Hold a tubular antenna cover square to the front of an equipment box.

The cover is a PVC tube, Ø90 mm with a 2.5 mm wall, and reaches 435 mm forward with its domed end. Inside it sits an antenna with a Ø64 mm foot, two M5 threads at ±24 mm on the vertical and a Ø9 mm socket in the middle. All positions are from the tube's axis.

The box's front is 2 mm sheet, 114 mm wide, with the axis on its centreline and 59 mm above its lower edge. It has four 4.5 mm holes on a 76 mm circle, at 45° to the vertical, two 5.5 mm holes at ±24 mm on the vertical and a 12 mm hole on the axis, all reached only from inside.

Someone will push on the tip: allow 100 N sideways. Weatherproof, 200 a year.

A push of 100 N at the tip puts about 45 N m into this joint, so the tube needs a deep seat and the sheet a wide foot.

The tube is bonded into a seat 90.2 mm in diameter and 12 mm deep. The adhesive carries 45,000 / (π × 45² × 12) = 0.6 MPa. The foot is 106 mm across, which leaves 4 mm to each side of the box, and a curved shoulder runs from it up to a 94 mm mouth.

The 10 mm floor is tapped M4 in four places, so screws from inside the box hold it and no heads show outside. The two most loaded take about 250 N each. Two 5.5 mm holes pass the antenna's screws, and a 12 mm hole its socket. All seven holes lie within the foot, which is bedded on the sheet in neutral-cure silicone to keep rain out of the box.

Everything but the screw holes is round, so it is turned from a 6061 billet and powder-coated. The seat and the M4 threads are masked first, as a coat of 0.06 to 0.08 mm would fill most of the 0.1 mm left for the adhesive.

CAD program (build123d, mm):

```python
"""Root collar. The tube's axis is z, which points forward from the box's front at z = 0; y is up."""

from math import cos, hypot, radians, sin
from build123d import *

UP = (0, 0, 1)
UNDER = (Align.CENTER, Align.CENTER, Align.MAX)
SIDES = (-1, 1)
CLEAR = {3: 3.4, 4: 4.5, 5: 5.5, 6: 6.6, 8: 9, 12: 12.2, 16: 16.2, 20: 20.2}
FEED_HOLE_D = 12  # for the antenna's socket
TUBE_SEAT = 4
TUBE_INSERT_SCREWS = 24
GLUE = 0.1
LOWER_TUBE = (90, 390)
ROOT_D, ROOT_H, ROOT_PCD, ROOT_FLOOR = 106, 22, 76, 10


def at(x, y, z, way=UP, toward=None):
    """A place whose z axis points along way, and whose x axis along toward."""
    return Location(Plane((x, y, z), x_dir=toward, z_dir=way))


def around(diameter, count, first=0):
    """Spots evenly spaced on a pitch circle."""
    return [polar(diameter / 2, first + k * 360 / count) for k in range(count)]


def polar(r, angle):
    return r * cos(radians(angle)), r * sin(radians(angle))


def on(z, spots, way=UP):
    return [at(x, y, z, way) for x, y in spots]


def drilled(places, d, depth, blind=False):
    with Locations(*places):
        Cylinder(d / 2, depth, align=UNDER, mode=Mode.SUBTRACT)
    if blind:
        with Locations(*[place * Pos(0, 0, -depth) for place in places]):
            Cone(0, d / 2, 0.3 * d, align=UNDER, mode=Mode.SUBTRACT)


def eased(corners):
    """The points of an outline; a third number chamfers its corner."""
    points = []
    for k, corner in enumerate(corners):
        if len(corner) == 2:
            points.append(corner)
            continue
        for other in (corners[k - 1], corners[(k + 1) % len(corners)]):
            share = corner[2] / hypot(other[0] - corner[0], other[1] - corner[1])
            points.append(tuple(a + share * (b - a) for a, b in zip(corner[:2], other[:2])))
    return points


ROOT_HOLES = around(ROOT_PCD, 4, 45)
TUBE_INSERT_HOLES = [(0, way * TUBE_INSERT_SCREWS) for way in SIDES]
ROOT_PROFILE = [
    (FEED_HOLE_D / 2, ROOT_FLOOR), (LOWER_TUBE[0] / 2 + GLUE, ROOT_FLOOR), (LOWER_TUBE[0] / 2 + GLUE, ROOT_H, 0.5), (LOWER_TUBE[0] / 2 + 2, ROOT_H),
    (ROOT_D / 2, TUBE_SEAT), (ROOT_D / 2, 0), (FEED_HOLE_D / 2, 0),
]
ROOT_BULGE = 40


def root_shoulder():
    return RadiusArc(*eased(ROOT_PROFILE)[4:6], ROOT_BULGE, mode=Mode.PRIVATE)


points, shoulder = eased(ROOT_PROFILE), root_shoulder()
with BuildPart() as part:
    with BuildSketch(Plane.XZ):
        with BuildLine():
            Polyline(points[5:] + points[:5])
            add(shoulder)
        make_face()
    revolve(axis=Axis.Z)
    drilled(on(ROOT_FLOOR, ROOT_HOLES), 4, ROOT_FLOOR)
    drilled(on(ROOT_FLOOR, TUBE_INSERT_HOLES), CLEAR[5], ROOT_FLOOR)

result = part.part
```
